A sheet shelf on a moving press carriage carries the ends of two energy chains. It sticks out behind an upright wall, and one bracket near each end of the shelf has to stop it from sagging and shaking.

Datum: the corner between the wall's rear face and the shelf's underside.

- The shelf reaches 337 mm out from the wall; the wall goes down well over 200 mm.
- Wall and shelf are joined by a weld along the corner, which the bracket must not foul.
- The shelf holds 30 kg of frames, chains and cables, centred about 200 mm out. Two brackets share this.
- Wall, shelf and bracket become one welded frame.
- Needed: 48 a year.

Thirty kilograms at 200 mm make about 60 N m, or 30 N m for each bracket. A triangle with legs of 130 mm turns that into a push along its sloping side: 30 N m over 88 mm is some 340 N. The sloping strip is 21 mm wide and 4 mm thick, so it sees only 4 MPa. Stiffness is what counts, and the triangle gives it.

The middle is cut out with 6 mm corners, since the steel there carries little. The inner corner is cut off by 12 mm to pass the weld between wall and shelf. Both tips end in a 10 mm flat rather than a point, which would burn away in welding.

S235 sheet is enough and welds easily. The piece is laser-cut flat and needs no other work.

The model, in FreeCAD:

```python
"""Shelf gusset."""

import FreeCAD as App
import Part
from FreeCAD import Vector

STRIP = 4
GUSSET = 130


def pad(start, end, points):
    """Extrudes an outline of points from start to end along the y axis."""
    corners = [Vector(x, start, z) for x, z in points]
    face = Part.Face(Part.makePolygon(corners + corners[:1]))
    return face.extrude(Vector(0, end - start, 0))


part = pad(-STRIP / 2, STRIP / 2, [(12, 0), (GUSSET, 0), (GUSSET, -10), (10, -GUSSET), (0, -GUSSET), (0, -12)])

window = pad(-STRIP / 2, STRIP / 2, [(20, -20), (GUSSET - 40, -20), (20, 40 - GUSSET)])
window = window.makeFillet(6, [e for e in window.Edges if e.BoundBox.YLength > STRIP / 2])

result = part.cut(window)
Part.show(result)
```
